A truck sets reels down standing on two forward-pointing steel bars. Each bar needs a root that holds it to the back of the clamp's frame.

x is measured along the root from the frame's centre, toward the bar; depth runs rearward from the frame's back; height is from the root's own centreline.
- The frame is 30 mm thick and ends at x = ±260. It has countersunk holes for M12 at x = ±176, 22 mm above and below the centreline. The screws come from the front and reach 35 mm behind the frame.
- The bar is 90 mm high and 40 mm thick, with its inner face at x = 312.
- Fixed machinery passes 49 mm behind the frame as the clamp turns.
- Half a 1,000 kg reel, 4.9 kN, pulls the bar toward +x, 664 mm ahead of the frame's back.
- Indoors, 24 a year.

The bar's load acts far ahead of the frame, so it mainly bends the root away from the frame's back. Thickness resists that best, and the passing machinery allows 49 mm. I take 90 × 40 mm flat bar in S355, which keeps 9 mm clear and is as high as the bar that is welded to its end.

The piece is sawn to 572 mm, from x = -260 to 312. The full length behind the frame reaches both pairs of screws. Four M12 threads go through it.

With the lever to mid-thickness, the moment is 4,905 × 684 = 3.36 kNm. At the weakest section, through two holes, that gives 6 × 3,355,000 / (66 × 40²) = 191 MPa, against a yield of about 345. The root flexes, so it bears on the frame not at its far end but some 70 mm inboard of the screws at x = 176. These then pull with about 4,905 × 664 / (2 × 70) = 23 kN each; a countersunk M12 of class 8.8 breaks at no less than 54 kN.

The bar lies flush with the end at x = 312 above, below and at the rear. On a square end a fillet would find a corner only in front, on 90 of the seam's 260 mm, yet this seam carries the whole 3.36 kNm. So the other three edges of the end have a 10 mm bevel at 45° for a groove weld, and the front takes a fillet.

The model, in CadQuery:

```python
"""End bar shank."""

import cadquery as cq

FRAME_HALF = 260
END_BAR_X = 312
END_BAR = (90, 40)
END_BAR_SCREWS = [(x, z) for x in (-176, 176) for z in (-22, 22)]
SEAM_BEVEL = 10  # for the groove weld to the bar

shank = (
    cq.Workplane("XY")
    .moveTo((END_BAR_X - FRAME_HALF) / 2, 0)
    .rect(END_BAR_X + FRAME_HALF, END_BAR[0])
    .pushPoints(END_BAR_SCREWS)
    .circle(12 / 2)
    .extrude(END_BAR[1])
    # The root's end at the bar, above, below and at the rear (z = 0); the front edge stays square for a fillet
    .faces(">X")
    .edges("not >Z")
    .chamfer(SEAM_BEVEL)
)

result = shank
```
